- Keeps a coil's end turns off the end of one stator tooth and holds them in place while they are wound.
- Datum: the core's end face z = 0, with the tooth along +x from the motor's axis.
- Tooth: 3.8 mm wide between radii 16 and 24.3; core bore radius 15; teeth every 30°.
- Slot liners stand 2.5 mm out of the core on both sides of the tooth.
- Required creepage from turns to core: 2.5 mm, on a 310 V supply.
- The coil builds up 2.2 mm at its inner end and 4.3 mm at its outer end.
- At the core's rear end a ring-shaped circuit board, 33.4 to 50 mm across, rests on it at z = 7.
- Surrounding housing bore: 53 mm.
- Winding at about 105 °C, later potted in epoxy.
- 120,000 a year.

At 120,000 a year this is a moulding. Glass-filled PA6 of V0 grade takes the winding tension and the heat, and the resin supports it later.

The floor is 2.5 mm thick, which is the creepage asked for, and as wide as the tooth, so the liners lie flat along both sides. The turns start at z = 2.5 and rise to about 4.7 mm at the inner end and 6.8 mm at the outer. The inner flange is therefore 5 mm high and the outer one 7 mm, which also puts its top at the board's level.

The inner flange is 6 mm wide and starts at radius 15.1, just outside the core's bore. The outer one is 11 mm wide and ends at radius 25.8, 0.7 mm inside the housing. At those radii the 30° pitch leaves about 8 and 13 mm, so neighbours don't touch. Above the floor the flanges have 0.5° of draft, and the gate is on the outer flange.

The part in CadQuery (millimetres):

```python
"""Insulator. Covers one end of one tooth over its whole width. Its flanges hold the end turns, and the outer one carries the coil board."""

import math

import cadquery as cq

DRAFT = 1
TOOTH_W = 3.8
NECK = 16
SLOT_FLOOR = 24.3
CAP_T, CAP_D, CAP_H, CAP_W = 2.5, 51.6, 7, 11  # CAP_T is the creepage from the turns to the core
POST_AT, POST_W, POST_H = 15.1, 6, 5

cap = cq.Workplane("XY", origin=(NECK, 0, 0)).box(
    SLOT_FLOOR - NECK, TOOTH_W, CAP_T, centered=(False, True, False)
)

post = cq.Workplane("XY").moveTo((POST_AT + NECK) / 2, 0).rect(NECK - POST_AT, POST_W)

corner = math.sqrt((CAP_D / 2) ** 2 - (CAP_W / 2) ** 2)
flange = (
    cq.Workplane("XY")
    .moveTo(SLOT_FLOOR, -CAP_W / 2)
    .lineTo(corner, -CAP_W / 2)
    .threePointArc((CAP_D / 2, 0), (corner, CAP_W / 2))
    .lineTo(SLOT_FLOOR, CAP_W / 2)
    .close()
)

for outline, height in ((post, POST_H), (flange, CAP_H)):
    foot = outline.extrude(CAP_T)
    wall = outline.translate((0, 0, CAP_T)).toPending().extrude(height - CAP_T, taper=DRAFT / 2)
    cap = cap.union(foot).union(wall)

result = cap
```
